This part closes the inboard side of a robot's wheel hub motor and turns with it. Distances run inboard from the tyre's middle plane.

- Hub: 128 mm bore, mouth at 21 mm, six M4 threads on a 136 mm circle. The tyre's bore is 144 mm.
- Fixed coils end at 15 mm.
- Bearing 20 x 42 x 12 from 17 to 29 mm; its outer ring turns with this part and carries 420 N.
- Shaft 20 mm; lip seal 35 mm outside, 7 mm wide, further inboard.
- O-ring of 1.5 mm cord against the hub's bore.
- Encoder ring, 70 mm outside and 4 mm thick, from 15 to 19 mm.
- Brake disc with a hexagon hole of 50.1 mm, sliding between 31 and 36 mm; 12 N m.
- Fixed brake body from 28 mm, with a recess 60 mm wide and 14 mm deep.
- Wet-mopped floors; 240 a year.

Bearing, seal, encoder ring and hub must share one axis, so the spigot and all these seats are turned from 6061 in one chucking.

The spigot is 127.94 mm across and ends at 17 mm, 2 mm from the coils. Its groove leaves 1.2 mm for the 1.5 mm cord, a squeeze of 20%. The bearing's outer ring turns under load and would creep in a loose seat, so it is pressed into 41.97 mm. The encoder ring is bonded in a recess 2 mm deep round it.

The flange is 5 mm thick. At 148 mm it overlaps the tyre's bore by 2 mm all round and helps to keep the tyre on.

Inboard, a 56 mm boss reaches to 39 mm and runs inside the brake's recess with 2 mm to spare. Its end is milled to a 50 mm hexagon, 10 mm long, on which the disc slides. A 2 mm lip with a 23 mm hole backs the seal.

CAD program (FreeCAD, mm):

```python
"""Hub cover. Its origin lies in the tyre's middle plane and z points outboard, so distances inboard are negative."""

import math

import FreeCAD as App
import Part
from FreeCAD import Vector

TYRE_W = 42
HUB_FLANGE_D = 148
HUB_BORE = 128
HUB_FLOOR = 17
HUB_SCREW_PCD, HUB_SCREWS = 136, 6
HUB_COVER_T, HUB_COVER_BOSS_D, HUB_COVER_END, SHAFT_HOLE = 5, 56, -39, 23
ORING_GROOVE_W = 2
ORING_GROOVE_D = 125.6
BEARING_D = 42
BEARING_W = 12
SEAL_D, SEAL_W = 35, 7
OUTER_PRESS = 0.03
GLUE_GAP = 0.06
RING_D = 70
RING_SEAT = 2
BRAKE_HEX = 50
BRAKE_HEX_END = -29
PASS = {3: 3.4, 4: 4.5, 5: 5.5, 6: 6.6, 8: 9, 10: 11, 12: 13.5}
EDGE = 0.5  # lead-in chamfer


def disc(d, z0, z1, x=0, y=0):
    return Part.makeCylinder(d / 2, z1 - z0, Vector(x, y, z0))


def rims(piece, d, *heights):
    """The circular edges of that diameter about z, at those heights."""
    return [
        e
        for e in piece.Edges
        if isinstance(e.Curve, Part.Circle)
        and abs(2 * e.Curve.Radius - d) < 0.1
        and any(abs(e.Curve.Center.z - z) < 0.01 for z in heights)
    ]


HUB_SCREW_AT = [
    (
        HUB_SCREW_PCD / 2 * math.cos(2 * math.pi * i / HUB_SCREWS),
        HUB_SCREW_PCD / 2 * math.sin(2 * math.pi * i / HUB_SCREWS),
    )
    for i in range(HUB_SCREWS)
]
HUB_COVER_BACK = -TYRE_W / 2 - HUB_COVER_T
ORING_Z = -(TYRE_W / 2 + HUB_FLOOR) / 2
SEAL_Z = -HUB_FLOOR - BEARING_W - 1 - SEAL_W


def brake_hexagon(z):
    r = BRAKE_HEX / 2 / math.cos(math.radians(30))
    angles = [math.radians(30 + 60 * i) for i in range(6)]
    points = [Vector(r * math.cos(a), r * math.sin(a), z) for a in angles]
    return Part.Face(Part.makePolygon(points + points[:1]))


spigot = HUB_BORE - 0.06
cover = disc(HUB_COVER_BOSS_D, HUB_COVER_END, HUB_COVER_BACK).multiFuse([
    disc(HUB_FLANGE_D, HUB_COVER_BACK, -TYRE_W / 2),
    disc(spigot, -TYRE_W / 2, ORING_Z - ORING_GROOVE_W / 2),
    disc(ORING_GROOVE_D, -TYRE_W / 2, -HUB_FLOOR),
    disc(spigot, ORING_Z + ORING_GROOVE_W / 2, -HUB_FLOOR),
]).removeSplitter()
for bore in (
    disc(RING_D + GLUE_GAP, -HUB_FLOOR - RING_SEAT, -HUB_FLOOR),
    disc(BEARING_D - OUTER_PRESS, -HUB_FLOOR - BEARING_W, -HUB_FLOOR),
    disc(SEAL_D, SEAL_Z, -HUB_FLOOR),
    disc(SHAFT_HOLE, HUB_COVER_END, SEAL_Z),
):
    cover = cover.cut(bore)
cover = cover.removeSplitter()

cover = cover.makeChamfer(3, rims(cover, HUB_COVER_BOSS_D, HUB_COVER_END))
cover = cover.makeChamfer(
    EDGE,
    rims(cover, spigot, -HUB_FLOOR)
    + rims(cover, BEARING_D, -HUB_FLOOR - RING_SEAT)
    + rims(cover, SEAL_D, -HUB_FLOOR - BEARING_W)
    + rims(cover, HUB_FLANGE_D, HUB_COVER_BACK),
)

hexagon = brake_hexagon(HUB_COVER_END).extrude(Vector(0, 0, BRAKE_HEX_END - HUB_COVER_END))
cover = cover.cut(disc(2 * HUB_COVER_BOSS_D, HUB_COVER_END, BRAKE_HEX_END).cut(hexagon))

for x, y in HUB_SCREW_AT:
    cover = cover.cut(disc(PASS[4], HUB_COVER_BACK, -TYRE_W / 2, x, y))

result = cover.removeSplitter()
Part.show(result)
```
